Spray nozzles hang under our drone's arms, and the hanger needs a stiff lower section. Measure downward from the arm's axis.

A silicone sleeve of 13 mm bore ends at 98 mm. Its upper part is filled by a fixed spigot that stops at 58 mm; the space between spigot and your part is where the hanger bends if the nozzle hits crop or ground. The nozzle's shoulder is at 160 mm, with a shank above it, 11.92 mm across and 15 mm long, to be bonded in. The nozzle weighs 30 g. Its feed hose runs outside, tied on at 135 mm, so no liquid passes through the hanger.

Fertiliser and pesticide drip on it all season. 12,000 a year.

Nothing here calls for a shaped part: a piece of aluminium tube, sawn to 82 mm, tumbled and anodised against the spray, does the job without a tool.

The bore is 12 mm, which leaves 0.04 mm all round the nozzle's shank for the adhesive. With a 1 mm wall the outside is 14 mm, so the silicone sleeve stretches by 1 mm in diameter and grips it.

The tube runs from 78 to 160 mm. Its top 20 mm sit in the sleeve, and 20 mm of sleeve stay free below the fixed spigot. A longer tube would grip better but shorten that free length, which is what lets the nozzle swing aside.

The model, in CadQuery:

```python
"""Nozzle rod. Origin on the arm's axis, z up: 78 mm below the axis is z = -78."""

import cadquery as cq

ROD_D, ROD_TOP, ROD_END = 14, -78, -160
ROD_BORE = ROD_D - 2

result = (
    cq.Workplane("XY", origin=(0, 0, ROD_END))
    .circle(ROD_D / 2)
    .circle(ROD_BORE / 2)
    .extrude(ROD_TOP - ROD_END)
)
```
